- The rear ball bearing of a servo motor must slide along its seat as the shaft grows with heat. This part is that seat, set in an aluminium boss 48 mm across.
- Datum: the boss's rear face, forward positive. The boss ends at a wall face at 16.5.
- 0 to 2: wave spring, 34.4 mm outside, pushing forward with 88 N.
- 2 to 13: bearing, 35 mm outside, put in from the rear; 92 N radial.
- 14.5 to 16.5: a brake's centring spigot, 34.98 mm, entering from the front.
- A cap and the brake are clamped against the boss's two faces.
- Runs up to 60 K above room temperature.
- Needed: 4,000 a year.

Spring, bearing and brake spigot all want the same diameter, so the bore is one plain cylinder of 35.02 mm from end to end. The 0.02 mm over the bearing lets 88 N of spring move it. Bored in one pass, it also puts brake and bearing on one axis.

Steel expands with the bearing, where bare aluminium would let it rattle when hot. I turn the ring from S235 tube, with stock left in the bore for finishing once it sits in its casting.

It is 16 mm long and stays 0.25 mm behind each face of the boss, so cap and brake clamp on the casting and not on the ring. The outside is 41 mm, for 3 mm of wall. A groove at mid-length, 4 mm wide and 0.8 mm deep, anchors it against the drag of the sliding bearing. The rear edge has the larger chamfer, 0.5 mm, since the bearing enters there.

The model, in FreeCAD:

```python
"""Rear bearing ring. z points forward from the ring's rear end, which lies 0.25 mm in front of the boss's rear face."""

import FreeCAD as App
import Part
from FreeCAD import Vector

REAR_RING_D = 41
REAR_RING_L = 16
REAR_RING_BORE = 35.02
RING_STOCK = 0.4  # a side: the seats are bored after casting
ANCHOR_W, ANCHOR_DEPTH = 4, 0.8


def section(corners):
    """The half section of a round piece, from corners (diameter, z)."""
    points = [Vector(d / 2, 0, z) for d, z in corners]
    return Part.Face(Part.makePolygon(points + points[:1]))


def ring_outside(diameter, length):
    """The outside of a cast-in bearing ring, with the groove that anchors it."""
    groove, root = (length - ANCHOR_W) / 2, diameter - 2 * ANCHOR_DEPTH
    return [(diameter, 0), (diameter, groove), (root, groove), (root, groove + ANCHOR_W), (diameter, groove + ANCHOR_W), (diameter, length)]


REAR_RING_ROUGH = [(REAR_RING_BORE - 2 * RING_STOCK, REAR_RING_L), (REAR_RING_BORE - 2 * RING_STOCK, 0.5 + RING_STOCK)]
REAR_RING_FINISHED = [(REAR_RING_BORE + 0.6, REAR_RING_L), (REAR_RING_BORE, REAR_RING_L - 0.3), (REAR_RING_BORE, 0.5)]
rough = False

ring = section([*ring_outside(REAR_RING_D, REAR_RING_L), *(REAR_RING_ROUGH if rough else REAR_RING_FINISHED), (REAR_RING_BORE + 1, 0)])

result = ring.revolve(Vector(0, 0, 0), Vector(0, 0, 1), 360)
Part.show(result)
```
